At the tip of each drone arm, a motor mount grips the arm's tube from below. This part closes the grip from above. Distances run inward from the motor's axis; heights are from the tube's axis.

- Tube: 25 mm outside, thin-walled laminate, ending at 31 mm.
- Mount: its half-seat runs from 31 to 63 mm, is 38 mm wide, and has a flat top 0.25 mm below the tube's axis. A wall rises at 31 mm.
- The mount offers M3 threads at 36.5 and 58 mm, 15.5 mm to each side.
- Full thrust of 21 N at the motor lifts this part with about 36 N at its inner end.
- The propeller sweeps overhead: stay below 35 mm.
- Two of each drone's eight must be orange, to show the heading.
- Outdoor use; 160 a year.

The grip has to close on the tube before the two halves meet. The cap's underside therefore lies 0.25 mm above the tube's axis, which leaves a 0.5 mm gap to the mount.

I mill it from 6061-T6: profile and holes first, then the 25 mm seat with the part stood on end. Anodising gives the black and the orange.

It is 31.8 mm long and stops 0.2 mm short of the mount's wall, so the wall never holds it off the tube. A long seat spreads the grip over the thin laminate. The top is at 14 mm, which leaves 1.5 mm of metal over the tube; 36 N asks for no more.

Four 3.2 mm holes match the mount's threads. At 38 mm wide, the cap keeps 1.9 mm outside each hole. Between the screws, a 7 mm radius on each side cuts a waist and saves weight.

The model, in build123d:

```python
"""Mount cap."""

from build123d import *

TUBE_D = 25
M3_CLEAR = 3.2
CLAMP_L = 38
CLAMP_BOLTS = 31
CLAMP_GAP = 0.5
MOUNT_BACK = -63
MOUNT_STOP = -31
MOUNT_TOP = 14
MOUNT_CORNER = 4
MOUNT_SCREWS, MOUNT_PEG = (-58, -36.5), -47
MOUNT_WAIST, MOUNT_WAIST_R, MOUNT_BLEND = 14.5, 7, 6
PLATFORM_D = 46
CAP_PLAY = 0.2


def drilled(points, d, depth=None, plane=Plane.XY):
    """Cutters for holes at points of a plane: through, or depth deep below it."""
    start, length = (-200, 400) if depth is None else (-depth, depth)
    return [Solid.make_cylinder(d / 2, length, Plane(plane.from_local_coords((x, y, start)), z_dir=plane.z_dir)) for x, y in points]


CLAMP_HOLES = [(0, s * CLAMP_BOLTS / 2) for s in (-1, 1)]
CAP_HOLES = [(x, y) for x in MOUNT_SCREWS for _, y in CLAMP_HOLES]
UP = (0, 0, 1)


def mount_plan(start, end):
    """The outline of mount and cap seen from above, between two places along the arm."""
    with BuildSketch() as plan:
        with Locations((MOUNT_BACK / 2, 0)):
            RectangleRounded(-MOUNT_BACK, CLAMP_L, MOUNT_CORNER)
        Circle(PLATFORM_D / 2)
        fillet([v for v in plan.vertices() if -PLATFORM_D / 2 < v.X < -MOUNT_BLEND and abs(abs(v.Y) - CLAMP_L / 2) < 0.01], MOUNT_BLEND)
        with Locations(*[(MOUNT_PEG, s * (MOUNT_WAIST + MOUNT_WAIST_R)) for s in (-1, 1)]):
            Circle(MOUNT_WAIST_R, mode=Mode.SUBTRACT)
        with Locations(((start + end) / 2, 0)):
            Rectangle(end - start, 2 * PLATFORM_D, mode=Mode.INTERSECT)
    return plan.sketch


with BuildPart() as cap:
    extrude(Pos(0, 0, CLAMP_GAP / 2) * mount_plan(MOUNT_BACK - 1, MOUNT_STOP - CAP_PLAY), MOUNT_TOP - CLAMP_GAP / 2, dir=UP)
    add(drilled([(0, 0)], TUBE_D, plane=Plane.YZ), mode=Mode.SUBTRACT)
    add(drilled(CAP_HOLES, M3_CLEAR), mode=Mode.SUBTRACT)

result = cap.part
```
